Fourteen magnets of an outer-rotor drone motor need a ring that holds them and closes their magnetic circuit. Heights are from its lower face.
- Magnets: 4.2 mm wide, 7 mm tall, 0.39 g each, with north and south in turn. They occupy 0.4 to 7.4 mm height, with outer faces at 12.97 mm radius, and need a stop below.
- Flux between neighbours: about 1.35 µWb per millimetre of height, plus leakage.
- Above, a cap rests at 8.5 mm; its aluminium spigot, 26.04 mm across, 24.4 mm inside and 1.7 mm long, with a notch round the top of each magnet, must stay firm and centred in the ring.
- The outside may be up to 31 mm across. Fixed leads pass 1.2 mm below.
- Speed up to 47,000 rpm unloaded on a freshly charged pack, outdoors in damp.
- 20,000 a year, as light as the flux allows.

The flux sets the wall. With 1 mm of mild steel, 1.35 µWb per millimetre is 1.35 T, which leaves something for leakage. Aluminium would not carry it, and a thicker wall adds mass at the largest radius.

Strength is no problem. At 47,000 rpm the ring's own mass gives about 35 MPa of hoop stress and the magnets add 30 MPa. The press on the spigot adds about 70 MPa at the top, where the spigot's 0.8 mm aluminium wall gives more than the steel does. Together that is about 135 MPa, against 235 MPa yield.

The bore is 26 mm, which leaves 0.03 mm for glue behind the magnets and a 0.04 mm press on the spigot. A lip, 0.4 mm tall and 25.2 mm inside, stops the magnets at the right height while the glue sets. A 0.3 mm chamfer at the top leads the spigot in.

I turn it from tube, because little metal is then cut away. Bore, lip and outside come from one chucking, which keeps the wall even for balance. Paint keeps rust off the outside and the lower face. The bore and the top face are masked, because a coat in the bore would fill the 0.03 mm for glue and tighten the press. Glue spread on the top face before the cap goes on seals it against damp, and glue wiped over the whole bore, lip included, keeps rust off the strips between the magnets.

CAD program (FreeCAD, mm):

```python
"""Flux ring."""

import FreeCAD as App
import Part
from FreeCAD import Vector

LEAD_IN = 0.3
EDGE = 0.2
BELL_D = 28
RING_H = 8.5
RING_BORE, LIP_BORE, LIP_H = 26, 25.2, 0.4

bore, outside = RING_BORE / 2, BELL_D / 2
points = [
    (LIP_BORE / 2, 0), (outside - LEAD_IN, 0), (outside, LEAD_IN), (outside, RING_H - EDGE), (outside - EDGE, RING_H),
    (bore + LEAD_IN, RING_H), (bore, RING_H - LEAD_IN), (bore, LIP_H), (LIP_BORE / 2, LIP_H)]
profile = Part.makePolygon([Vector(x, 0, z) for x, z in points + points[:1]])
ring = Part.Face(profile).revolve(Vector(0, 0, 0), Vector(0, 0, 1), 360)

result = ring
Part.show(result)
```
